In a deep-sea camera, 35 mm film only 0.08 mm thick wraps a driven sprocket and must not climb off its teeth; one keeper a year holds it there without scratching it. The sprocket is 24 mm across, with teeth 1.6 mm wide that stand 1.2 mm out, in two rows 14.1 mm to each side of the film's middle. The keeper runs parallel to the sprocket, its axis 17.4 mm from the sprocket's, between two 4 mm side plates that are 40 mm apart and have a 3.4 mm hole for it each. The air is dry, and film moves 14 mm at a time.

The film must have room to run but not enough to lift off a 1.2 mm tooth. A 10 mm round bar at that distance leaves 17.4 − 12 − 5 = 0.4 mm over the sprocket, of which the film takes 0.08.

The teeth would hit a plain bar, since they reach 0.8 mm past its surface. Two grooves, 3.15 mm wide and 1.5 deep at 14.1 mm from the middle, let them pass with 0.7 mm below the tips and about 0.8 at each side. The lands between and outside the grooves hold the film down.

The bar is 40 mm long and has an M3 thread, 7 mm deep, in each end, so it also ties the side plates together. It is turned from 316, which won't rust against film, and polished, since the film may brush it.

CAD program (build123d, mm):

```python
"""Film keeper. It holds the film on the sprocket; the teeth pass in its two grooves."""

import math
from collections import namedtuple
from build123d import *

PLATE_GAP = 40
PERFORATION_Y = 14.1
KEEPER_D = 10
KEEPER_GROOVE = (3.15, 1.5)
PITCH = {2: 0.4, 3: 0.5, 4: 0.7, 5: 0.8, 6: 1, 8: 1.25, 10: 1.5, 12: 1.75, 20: 2.5}
TAP_DRILL = {2: 1.6, 3: 2.5, 4: 3.3, 5: 4.2, 6: 5, 8: 6.8, 10: 8.5, 12: 10.2}
Z = Vector(0, 0, 1)
BASE = (Align.CENTER, Align.CENTER, Align.MIN)


def tan(degrees):
    return math.tan(math.radians(degrees))


Bore = namedtuple("Bore", "at along d depth blind thread pitch thread_l ream lead_in", defaults=(False, None, None, None, None, 0))


def blind_tapped(at, along, screw, depth):
    return Bore(at, along, TAP_DRILL[screw], depth + 3 * PITCH[screw], True, screw, PITCH[screw], depth)


def drill(holes):
    """Cuts the holes from the part that is being built; a blind one ends in the drill's point."""
    for hole in holes:
        mouth = Plane(hole.at, z_dir=hole.along)
        with Locations(mouth):
            Cylinder((hole.ream or hole.d) / 2, hole.depth, align=BASE, mode=Mode.SUBTRACT)
            if hole.thread:
                Cylinder(hole.thread / 2, hole.thread_l, align=BASE, mode=Mode.SUBTRACT)
            if hole.lead_in:
                Cone(hole.ream / 2 + hole.lead_in, hole.ream / 2 - hole.lead_in, 2 * hole.lead_in, align=BASE, mode=Mode.SUBTRACT)
        if hole.blind:
            with Locations(mouth.offset(hole.depth)):
                Cone(hole.d / 2, 0, hole.d / 2 * tan(31), align=BASE, mode=Mode.SUBTRACT)


def turned(profile, holes=()):
    """A closed (radius, z) profile revolved about z."""
    with BuildPart() as part:
        with BuildSketch(Plane.XZ):
            Polygon(*profile, align=None)
        revolve(axis=Axis.Z)
        drill(holes)
    return part.part


GUIDE_HOLES = [blind_tapped((0, 0, side * PLATE_GAP / 2), Z * -side, 3, 7) for side in (-1, 1)]


def make_ring(bore, outside, height):
    return turned([(bore / 2, 0), (outside / 2, 0), (outside / 2, height), (bore / 2, height)])


width, depth = KEEPER_GROOVE
with BuildPart() as part:
    Cylinder(KEEPER_D / 2, PLATE_GAP)
    with Locations(*[(0, 0, k * PERFORATION_Y - width / 2) for k in (-1, 1)]):
        add(make_ring(KEEPER_D - 2 * depth, KEEPER_D, width), mode=Mode.SUBTRACT)
    drill(GUIDE_HOLES)

result = part.part
```
